This cover closes the rear of a field robot's body, 700 x 354 mm outside, against rain and dust, and comes off for service. It sits flush in the opening between the side panels, the lid and the floor, 696 mm wide and 350 mm high. Seen from behind and measured from its centre, it faces frame bars whose middle lines stand 327 mm to each side and 152 mm up and down and take M6 screws anywhere but in the 40 mm cubes that join them at the corners; between them lies a foam seal 20 mm wide, 5 mm thick when free, to be held at 3 mm by a spacer 14 mm across on each screw; the foam presses with 20 kPa at a third's squeeze. At 87 mm up it carries four 22 mm fittings, a stop button at 0, a key switch at +100 with a 3 mm lug reaching 12.7 mm above its axis, a charging socket at +190 and an aerial at -190, and 43 mm down two ventilators at ±150, with ducts 111 mm square and M4 screws on a 130 mm square; ten a year.

Everything here is a hole in a flat sheet, so I laser cut it from 2 mm 5052 aluminium and powder coat it. The sheet is 694 x 348 mm. At 696 x 350 mm it would fill its opening with no gap, and the powder coat adds some 0.15 mm each way, so it would jam. The smaller sheet is cut with 1 mm to spare all round and still covers the seal.

The foam decides the screws. It pushes with about 0.4 N per millimetre of edge. With screws 145 mm apart, a 40 mm strip of the sheet, held at both screws, bows 0.4 x 145⁴ / (384 x 70,000 x 26.7) = 0.25 mm. That costs little of the 2 mm squeeze. So five screws stand along the top, five along the bottom and three up each side, 122 mm apart, all in 6.6 mm holes.

The fittings get 22.3 mm holes. The key switch's hole has a notch 3.6 mm wide, running to 13.1 mm above its centre, so turning the key cannot turn the switch. Each ventilator has a 112 mm square opening, 1 mm over its duct, and four 4.5 mm holes.

The part in build123d (millimetres):

```python
"""Rear panel, seen from behind, with the origin at its centre.

STOP_Z, VENT_Z, TOP_Z and MID_Z count from the top of the body; KEY_X, CHARGE_X and AERIAL_X count to the left.
"""

from build123d import *

BODY_W = 700
BODY_H = 354
SKIN = 2  # panel thickness
PROFILE = 40
SEAL_GAP = 3
SIDE_GAP = 1
EDGE_GAP = 1  # round the panel in its opening, with room for the powder coat
CLAD = SKIN + SEAL_GAP
RAIL_X = (BODY_W - PROFILE) / 2 - SKIN - SIDE_GAP
TOP_Z = -CLAD - PROFILE / 2
MID_Z = -BODY_H / 2
SCREW_INSET, POST_INSET = 60, 55  # panel screws, from the corners of the body: along the rails, and along the posts
END_ROWS = 5
STOP_HOLE, STOP_Z = 22.3, -90  # the holes in the rear panel
KEY_X, CHARGE_X, AERIAL_X = -100, -190, 190  # beside the stop button
VENT_X = 150
VENT_Z = -220
VENT_HOLE = 112
VENT_SCREWS = 130
CLEAR = {2.5: 2.9, 3: 3.4, 4: 4.5, 5: 5.5, 6: 6.6, 8: 9, 10: 11, 12: 13.5}
UP = (Align.CENTER, Align.CENTER, Align.MIN)
BOTH = (-1, 1)


def mirrored(*half):
    """An outline from its half at +x."""
    return [*half, *[(-x, y) for x, y in reversed(half)]]


def spread(reach, count):
    return [reach * (2 * k / (count - 1) - 1) for k in range(count)]


EDGE_X = BODY_W / 2 - SCREW_INSET
EDGE_UP = BODY_H / 2 - POST_INSET
RAIL_UP = TOP_Z - MID_Z
REAR_SCREWS = mirrored(*[(RAIL_X, z) for z in spread(EDGE_UP, 3)]) + [(x, up * RAIL_UP) for up in BOTH for x in spread(EDGE_X, END_ROWS)]
VENTS = [(way * VENT_X, VENT_Z - MID_Z) for way in BOTH]


def panel(width, height, screws):
    Box(width, height, SKIN, align=UP)
    with Locations(*screws):
        Hole(CLEAR[6] / 2)


with BuildPart() as rear:
    panel(BODY_W - 2 * (SKIN + EDGE_GAP), BODY_H - 2 * (SKIN + EDGE_GAP), REAR_SCREWS)
    with Locations(*[(-x, STOP_Z - MID_Z) for x in (0, KEY_X, CHARGE_X, AERIAL_X)]):
        Hole(STOP_HOLE / 2)
    with Locations((-KEY_X, STOP_Z - MID_Z)):  # notch for the key switch's lug
        Box(3.6, 13.1, 4 * SKIN, align=(Align.CENTER, Align.MIN, Align.CENTER), mode=Mode.SUBTRACT)
    with Locations(*VENTS):
        Box(VENT_HOLE, VENT_HOLE, 4 * SKIN, mode=Mode.SUBTRACT)
        with GridLocations(VENT_SCREWS, VENT_SCREWS, 2, 2):
            Hole(CLEAR[4] / 2)

result = rear.part
```
